A bevel gear in a robot's wrist is driven by a shaft about 1.1 m long, made of 16 × 10 mm steel tube, and this part forms the shaft's front end. The shaft's only other bearing is 1.05 m behind the front one, and the tube runs inside a hollow shaft that turns on its own and whose Ø19 mouth lies 23.5 mm behind the tube's end face. Forward of the tube's end face, a 6204 bearing (bore 20, 14 mm wide) sits from 28 to 42 mm inside a carrier with a Ø41 opening and fixes the shaft lengthways, and the gear (bore 20, key 6 × 6 × 22) follows from 42 to 68 mm. Torque is 14.4 N·m, 36 at peak, when the teeth also push with about 1.5 kN sideways and 0.4 kN back towards the bearing; it runs in grease, and one goes into each of the 20 robots built a year.

The gear's push has to end in the bearing, so I put a Ø26 collar behind it: 3 mm of shoulder on each side, and well inside the Ø41 opening. Bearing and gear then share one straight Ø20.01 seat. The seat stops 1 mm short of the gear's front face, so a washer under an M6 screw clamps gear, bearing and collar together.

The teeth lie about 31 mm in front of the bearing's middle. At peak that is 1.5 kN × 31 mm = 47 N·m, or some 60 MPa in the Ø20 section, so S355 is strong enough there, and it welds well to the tube. The weld is what needs help: one ball bearing can't hold the shaft against tilting, and with no support close behind it about 45 N·m would go on into the tube (341 mm³). That is ±133 MPa in every turn at peak and ±53 MPa at 14.4 N·m, and a weld from one side endures about ±35. So the solid end reaches back through the mouth of the hollow shaft and carries a bronze ring there, 20 mm long, that runs in the mouth. The weld lies 60 mm behind the tube end that the brief gives, and I ask the tube's designer to shorten the tube by as much. With that support 69 mm behind the bearing's middle, the solid Ø18 ahead of the ring sees at most 36 N·m, or 63 MPa, and the weld behind it under 4 N·m, or 12 MPa, the ring's play included. The ring itself carries 0.7 kN at peak, under 2 MPa. The key bears about 36 MPa at 14.4 N·m.

The other end has a 9.94 mm spigot, 20 mm long, that centres it in the tube. It is turned before welding; the seat is ground and the key seat milled afterwards, between centres on the whole shaft. For that the M6 hole has a 60° centre at its mouth, Ø9.6, as a plain thread wouldn't hold the shaft true; an M6 × 12 screw still gets 6 mm of thread.

The ring passes neither the collar nor the shaft's rear end, so this end is welded on first. The bead is turned flush, because the hollow shaft leaves only 1.5 mm around it. The ring is bored 0.03 mm under its Ø16.5 seat, slipped along the tube at 200 °C up to the Ø18 shoulder, and the rear end is welded last. When the seat is ground, the ring is turned to Ø18.9 on the same centres. I ask the hollow shaft's designer to ream the front 25 mm of its bore to Ø19 H8, true to its own bearing seat.

The model, in build123d:

```python
"""Twist shaft nose. z runs forward from the tube's rear end; the tube's front end face lies at z = 890, 60 behind the one in the brief."""

from collections import namedtuple
from itertools import accumulate, pairwise
from math import radians, tan
from build123d import *

Cut = namedtuple("Cut", "kind d axis spots mouth floor")
CENTRE = [(0, 0)]
FOREARM_LENGTH = 1300
PITCH = {3: 0.5, 4: 0.7, 5: 0.8, 6: 1, 8: 1.25, 10: 1.5, 12: 1.75, 16: 2, 20: 2.5}
EDGE = 0.5
LEAD_IN = 0.8
TIGHT = 0.01
SMALL_KEY = (6, 6, 22)
KEY_SUNK = 0.6  # share of a key's height that lies in the shaft
B6204 = (20, 47, 14)
MODULE = 2
SIDE_TEETH = 32
SMALL_IDLER_TEETH = 49
*TWIST_IDLERS, TWIST_CROSS = accumulate(-MODULE * (a + b) / 2 for a, b in pairwise((SIDE_TEETH, SMALL_IDLER_TEETH, SMALL_IDLER_TEETH, SIDE_TEETH)))
BEVEL_FRONT = 22
BEVEL_BACK = 48
TWIST_BEARING_AT = TWIST_CROSS - BEVEL_BACK - B6204[2]
BEVEL_KEY_AT = 36
TWIST_TUBE = (16, 10, 0, FOREARM_LENGTH - 410)
RING_SEAT = (16.5, FOREARM_LENGTH - 393.5, FOREARM_LENGTH - 373.5)  # of the bronze ring, which slips over the tube and ends flush with the hollow shaft's mouth
CENTRE_D = 9.6  # 60 degree centre at the mouth of the M6 hole, for grinding
TUBE_SPIGOT = 20
TUBE_PLAY = 0.06
ADD = Mode.ADD
CUT = Mode.SUBTRACT
PLANES = {"x": Plane.YZ, "y": Plane.XZ, "z": Plane.XY}


def point(axis, u, v, level):
    return Vector({"x": (level, u, v), "y": (u, level, v), "z": (u, v, level)}[axis])


def across(axis, level):
    return PLANES[axis].offset(-level if axis == "y" else level)


def facing(axis, way=1, level=0, spot=(0, 0)):
    """The place at that spot and level whose z points along the axis, or against it."""
    return Plane(point(axis, *spot, level), point(axis, 1, 0, 0), point(axis, 0, 0, way)).location


def outline(corners):
    with BuildSketch() as sketch:
        Polygon(*(c[:2] for c in corners), align=None)
        for c in corners:
            if c[2:] and c[2]:
                fillet(sketch.vertices().sort_by_distance((*c[:2], 0))[0], c[2])
    return sketch.sketch


def slot(d, ends):
    with BuildSketch() as sketch:
        SlotCenterPoint((Vector(ends[0]) + Vector(ends[1])) / 2, ends[0], d)
    return sketch.sketch


def prism(sketch, a, b, axis="z", mode=ADD, edge=0):
    """A sketch or an outline, extruded from one level to another; edge rounds both ends."""
    sketch = outline(sketch) if isinstance(sketch, list) else sketch
    with BuildPart() as feature:
        extrude(across(axis, min(a, b)) * sketch, abs(b - a), dir=point(axis, 0, 0, 1))
        if edge:
            fillet(feature.faces().filter_by(Axis((0, 0, 0), point(axis, 0, 0, 1))).edges(), edge)
    add(feature.part, mode=mode)


def revolved(profile, axis="z", spots=CENTRE, mode=ADD):
    """A closed profile of (diameter, level[, radius]), revolved about each spot."""
    with BuildPart() as feature:
        revolve(Plane.XZ * outline([(p[0] / 2, *p[1:]) for p in profile]), Axis.Z)
    add([facing(axis, spot=s) * feature.part for s in spots], mode=mode)


def stepped(steps):
    levels = [steps[0], *(level for _, level in steps[1:])]
    return [(d, level) for (d, _), a, b in zip(steps[1:], levels, levels[1:]) for level in (a, b)]


def turned_profile(outside, inside=0, edge=EDGE):
    """A closed profile from its outside and its bore (a diameter, steps or points); each square outer corner is chamfered."""
    outside = outside if isinstance(outside, list) else stepped(outside)
    inside = inside if isinstance(inside, list) else stepped(inside if isinstance(inside, tuple) else (outside[0][1], (inside, outside[-1][1])))
    corners, profile = [Vector(d / 2, z) for d, z in outside + inside[::-1]], []
    for a, b, c in zip(corners[-1:] + corners[:-1], corners, corners[1:] + corners[:1]):
        come, go = (b - a).normalized(), (c - b).normalized()
        broken = edge and b.X > 0 and come.cross(go).Z > 0.99 and min((b - a).length, (c - b).length) > 2 * edge
        profile += [b - come * edge, b + go * edge] if broken else [b]
    return [(2 * p.X, p.Y) for p in profile]


def turned(outside, inside=0, edge=EDGE):
    revolved(turned_profile(outside, inside, edge))


def tap_drill(d):
    return round(d - PITCH[d] + 0.01, 1)


def machined(cuts, mode=CUT):
    """Seats, counterbores and slots get a lead-in; a blind thread is drilled three pitches deeper than it is tapped."""
    for kind, d, axis, spots, mouth, floor in cuts:
        down = 1 if floor > mouth else -1
        if kind == "slot":
            prism(slot(d, spots), mouth, floor, axis, mode)
            rim = (across(axis, mouth) * slot(d + 2 * LEAD_IN, spots)).face()
            extrude(rim if rim.normal_at().dot(point(axis, 0, 0, down)) > 0 else -rim, 2 * LEAD_IN, taper=45, mode=mode)
            continue
        wall = [(d + 2 * LEAD_IN, mouth), (d, mouth + down * LEAD_IN), (d, floor)] if kind in ("seat", "counterbore") else [(d, mouth), (d, floor)]
        end = [(0, floor)]
        if kind == "blind":
            end = [(0, floor + down * d / 2 * tan(radians(20)))]
        if kind == "tap":
            core, deep = tap_drill(d), floor + down * 3 * PITCH[d]
            end = [(core, floor), (core, deep), (0, deep + down * core / 2 * tan(radians(20)))]
        revolved([(0, mouth), *wall, *end], axis, spots, mode)


def key_shape(key, level=0):
    with BuildSketch() as sketch:
        with Locations((0, level)):
            SlotOverall(key[2], key[0], rotation=90)
    return sketch.sketch


def key_floor(key, d):
    return d / 2 - round(KEY_SUNK * key[1] * 2) / 2


def key_seat(key, d, level):
    prism(key_shape(key, level), key_floor(key, d), d / 2 + 2, "x", CUT)


Round = namedtuple("Round", "outside inside cuts keys", defaults=(0, (), ()))
TWIST_APEX = FOREARM_LENGTH + TWIST_CROSS
GEAR_BORE = B6204[0]
TWIST_END = TWIST_APEX - BEVEL_FRONT - 1
CENTRE_CONE = [(0, TWIST_TUBE[3] - TUBE_SPIGOT), (0, TWIST_END - CENTRE_D / 2 / tan(radians(30))), (CENTRE_D, TWIST_END)]
TWIST_NOSE = Round((TWIST_TUBE[3] - TUBE_SPIGOT, (TWIST_TUBE[1] - TUBE_PLAY, TWIST_TUBE[3]), (TWIST_TUBE[0], RING_SEAT[1]), (RING_SEAT[0], RING_SEAT[2]), (18, TWIST_TUBE[3] + 78),
                    (26, FOREARM_LENGTH + TWIST_BEARING_AT), (GEAR_BORE + TIGHT, TWIST_END)), CENTRE_CONE,
                   [Cut("tap", 6, "z", CENTRE, TWIST_END, TWIST_END - 12)], [(SMALL_KEY, GEAR_BORE, TWIST_APEX - BEVEL_KEY_AT)])


def spun(outside, inside=0, cuts=(), keys=(), edge=EDGE):
    with BuildPart() as part:
        turned(outside, inside, edge)
        machined(cuts)
        for key in keys:
            key_seat(*key)
    return part.part


result = spun(*TWIST_NOSE)
```
